A tow coupling's ball is kept in its socket by a latch that swings 45 degrees above it, and this part carries the latch. From the ball's centre, x to the right and y ahead, there is a steel base plate 37 mm below and an upright steel plate at y = 101. The latch's underside runs 48.6 mm above, on about 3 mm of shims. It turns on a shoulder screw (M16 thread, 22 mm long) at x 70, y 78. An 8 mm spring pin at x 36, y 68 reaches 11 mm below the latch, and an 8 x 32 mm stop dowel stands at x 96, y 78. The coupling head turns and also rocks by up to 7 degrees, and so sweeps everything up to y = 53. The head's socket, which sits over the ball, can push up on the latch with 0.8 kN. Yearly need: 210.

A force of 0.8 kN at the ball, 105 mm from the pivot, tilts the post with only 84 N·m. What counts is a stiff seat at the right height, so a solid block does the job: S355 flat bar of 90 x 45 mm, sawn 82.6 mm long and welded to both plates.

It stands from y = 56 to 101, which leaves 3 mm to the head as it turns and rocks, and 7 mm while it is level. Its 90 mm width spans all three holes, with at least 12 mm from any centre to an edge.

The M16 thread is 26 mm deep, and with the shims in place 19 mm of the screw engage. The spring pin enters its 8.5 mm hole by 8 mm; the hole is 12 mm deep. The dowel's hole is 7.98 mm for a press fit and 16 mm deep. All holes are worked from the top face, in one setting.

The part in CadQuery (millimetres):

```python
"""Latch post. The origin is the middle of its foot, at x 63, y 78.5 and 37 below the ball's centre."""

import math
import cadquery as cq

TAP_DRILL = {4: 3.3, 5: 4.2, 6: 5, 8: 6.8, 10: 8.5, 12: 10.2, 16: 14}
FRONT_Y, FRONT_T = 113, 12
BALL_RISE = 37
DOME_R = 48
POST_AT, POST, POST_X = (70, 78), (90, 45), 63
LATCH_GAP = 0.6
LATCH_RISE = DOME_R + LATCH_GAP
LATCH_SHIM = 3  # a pack, picked to give the gap over the socket
PLUNGER_AT, STOP_DOWEL_AT = (-34, -10), 26  # from the latch's pivot
PLUNGER_HOLE = 8.5


def tan(degrees):
    return math.tan(math.radians(degrees))


def tapped(d, depth):
    """A blind hole down from the origin: the thread so deep, and under it the core hole with the drill's point."""
    core, end = TAP_DRILL[d] / 2, depth + d / 2
    return (
        cq.Workplane("XZ")
        .polyline([(0, 0), (d / 2, 0), (d / 2, -depth), (core, -depth), (core, -end), (0, -end - core / tan(59))])
        .close()
        .revolve(360, (0, 0, 0), (0, 1, 0))
    )


def blind(d, depth):
    """A drilled hole down from the origin, so deep and ending in the drill's point."""
    return (
        cq.Workplane("XZ")
        .polyline([(0, 0), (d / 2, 0), (d / 2, -depth), (0, -depth - d / 2 / tan(59))])
        .close()
        .revolve(360, (0, 0, 0), (0, 1, 0))
    )


POST_H, POST_Y = BALL_RISE + LATCH_RISE - LATCH_SHIM, FRONT_Y - FRONT_T - POST[1] / 2
POST_PIVOT = (POST_AT[0] - POST_X, POST_AT[1] - POST_Y)
POST_PLUNGER, POST_DOWEL = ((POST_PIVOT[0] + x, POST_PIVOT[1] + y) for x, y in (PLUNGER_AT, (STOP_DOWEL_AT, 0)))

result = (
    cq.Workplane("XY")
    .box(*POST, POST_H, centered=(True, True, False))
    .cut(tapped(16, depth=26).translate((*POST_PIVOT, POST_H)))
    .cut(blind(PLUNGER_HOLE, depth=12).translate((*POST_PLUNGER, POST_H)))
    .cut(blind(7.98, depth=16).translate((*POST_DOWEL, POST_H)))
)
```
